This piece closes the front of a robot joint actuator, holds the output bearing and centres the robot's fixed link. Heights are from the housing's front face, forward positive.

- Housing: 54 H7 bore; eight M2.5 threads on 90 mm; eight M4 threads on 88 mm, midway between them, for the link's screws.
- A ring gear in the same bore ends at −3.
- Output bearing: 44 outside, from −2 to +3, outer-ring land 41. It carries 52 N radially and must be held from moving forward.
- Fixed link: flat face at +2, with a 48 mm pilot bore 2 deep. Nothing else may stand above +2.
- Output flange: 34.98 across, turning, with its face at +5. Grease must stay in; there is no room for a seal.
- Dry indoor use; 1,500 a year.

Two fits decide how it is made: the spigot centres the bearing in the housing, so spigot and bearing seat are turned in one chucking. The material is 6061-T6, anodised.

The spigot is 53.98 h6 and stops 0.1 mm short of the ring gear, so the plate and not the gear takes the clamping. The seat is 44.02 mm: the bearing slides in and is bonded, and no fitting force passes its balls.

The boss leaves a 2 mm wall round the bearing. Its front lip stops the outer ring and closes to 35.5 mm, 0.26 mm from the turning flange, which helps to keep grease in. A boss as wide and as high as the link's bore is wide and deep has no play either way: it may jam, or hold the link off the plate. So the boss is 47.98 h6 across and 1.8 mm high, which gives 0.02 mm of play in a 48 mm bore and 0.2 mm at its bottom. The lip is then 0.8 mm thick over the outer ring.

The link lies flat on the 2 mm plate, so the M2.5 heads are countersunk. That leaves 0.65 mm of straight hole under each head and 0.2 mm to the rim's chamfer, the thinnest place. The M4 screws pass through 4.3 mm holes.

CAD program (CadQuery, mm):

```python
"""Front cover. z = 0 is the actuator's back and +z points forward; the housing's front face lies at z = 35."""

from math import hypot
import cadquery as cq

BODY_D = 96
EDGE, LEAD_IN = 0.2, 0.4  # broken edges; chamfers of seats and spigots
RING_PLAY = 0.02  # rings in or on aluminium slide home, and are bonded with retaining compound for 200 C
CLEAR = {2: 2.2, 2.5: 2.7, 3: 3.2, 4: 4.3}
HEAD_LAND = 0.2  # rim of a DIN 7991 head, which is twice its thread across
Z_FLANGE = 32
Z_PLATE = 35
Z_FACE = 37
Z_BEARINGS = 38
Z_BOSS = 38.8  # 0.2 short of the bottom of the link's pilot bore
CARRIER_BEARING = (35, 44, 5, 37.5, 41)  # 6707Z
BOSS_D, BOSS_BORE = 47.98, 35.5  # the boss is h6, and slides into the link's 48 pilot bore
MOUNT_PCD, MOUNT_COUNT, MOUNT_ANGLE, MOUNT_M = 88, 8, 11.25, 4
RIM_PCD, RIM_M = 90, 2.5
RIM_ANGLE = MOUNT_ANGLE + 180 / MOUNT_COUNT
SPIGOT_GAP = 0.1  # between the cover's spigot and the ring gear
RING_D = 54
REGISTER_D = RING_D - RING_PLAY  # the spigot slides into the housing's bore and centres the bearing


def chamfered(corners):
    """Points of an outline; a third number chamfers that corner."""
    points = []
    for k, (u, v, *size) in enumerate(corners):
        if not size:
            points.append((u, v))
            continue
        for a, b, *_ in (corners[k - 1], corners[(k + 1) % len(corners)]):
            share = size[0] / hypot(a - u, b - v)
            points.append((u + (a - u) * share, v + (b - v) * share))
    return points


def half_section(*corners):
    """Outline of a turned shape from its corners (diameter, z, chamfer)."""
    return cq.Workplane("XZ").polyline(chamfered([(d / 2, *rest) for d, *rest in corners])).close()


def seat_of(bearing, play=RING_PLAY):
    """Bore that takes the outer ring, and the bore of the shoulder behind it."""
    return bearing[1] + play, bearing[4]


def sink_d(size):
    """Countersink that lays a DIN 7991 head flush."""
    return 2 * (size + HEAD_LAND)


seat, land = seat_of(CARRIER_BEARING)
nose, relief = Z_FLANGE + SPIGOT_GAP, Z_BEARINGS + EDGE
cover = (
    half_section(
        (BOSS_BORE, relief), (BOSS_BORE, Z_BOSS, EDGE), (BOSS_D, Z_BOSS, EDGE), (BOSS_D, Z_FACE), (BODY_D, Z_FACE, EDGE / 2),
        (BODY_D, Z_PLATE, EDGE), (REGISTER_D, Z_PLATE), (REGISTER_D, nose, LEAD_IN), (seat, nose, LEAD_IN),
        (seat, Z_BEARINGS), (land, Z_BEARINGS), (land, relief))
    .revolve(360, (0, 0, 0), (0, 1, 0))
    .copyWorkplane(cq.Workplane("XY", origin=(0, 0, Z_FACE)))
    .polarArray(MOUNT_PCD / 2, MOUNT_ANGLE, 360, MOUNT_COUNT)
    .hole(CLEAR[MOUNT_M])
    .polarArray(RIM_PCD / 2, RIM_ANGLE, 360, MOUNT_COUNT)
    .cskHole(CLEAR[RIM_M], sink_d(RIM_M), 90)
)

result = cover
```
